Three small mounts go on the outside of a hot steel vessel, 510 in diameter, 200 vessels and so 600 mounts a year. All three should be the same piece.

One holds a thermostat that has to feel the wall's temperature. It has an M4 stud 4 long and a hexagon 14 across flats, and it sits between two 20 mm water tubes lying on the wall with 25 free between them. The other two each hold a clip for the thermostat's lead by an M4 screw that reaches 4 past the clip. The wall may get to 240 °C there and the lead's sheath is good for 260 °C, so keep the clip at least 8 off the wall.

The vessel is under vacuum and its 5 mm wall must not be drilled. The loads are only the weight of the lead and the tightening of an M4 screw.

With no hole allowed in the wall, the thread needs a boss of its own. It is a plain steel stud, 14 across and 10 high, silver brazed to the vessel. Steel and braze carry the wall's heat to the thermostat, and the 10 mm keeps the lead's clips clear of the hot surface.

At 14 across it leaves about 5 mm to the nearer water tube. The foot stays flat: on a 255 radius its edge stands off by only 7² / (2 × 255) = 0.1 mm, which the braze fills, so no curved cut is needed.

The M4 thread is 5.5 deep, and the tap's lead takes another 2.5. That holds a 4 mm stud and leaves 2 mm of solid metal at the foot. It is turned and parted off from S235 bar.

The model, in FreeCAD:

```python
"""Thermostat seat."""

import FreeCAD as App
import Part
from FreeCAD import Vector

TAP_LEAD = 2.5
M4 = (4, 0.7)
SEAT_D = 14
SEAT_H = 10
SEAT_TAPPED = 5.5


def tapped(d, pitch, depth):
    """A blind thread and the tap's lead beyond it, either side of z = 0."""
    thread = Part.makeCylinder(d / 2, 2 * depth, Vector(0, 0, -depth))
    lead = depth + TAP_LEAD
    drill = Part.makeCylinder((d - pitch) / 2, 2 * lead, Vector(0, 0, -lead))
    return thread.fuse(drill).removeSplitter()


piece = Part.makeCylinder(SEAT_D / 2, SEAT_H, Vector(0, 0, -SEAT_H))
piece = piece.cut(tapped(*M4, SEAT_TAPPED))

result = piece.removeSplitter()
Part.show(result)
```
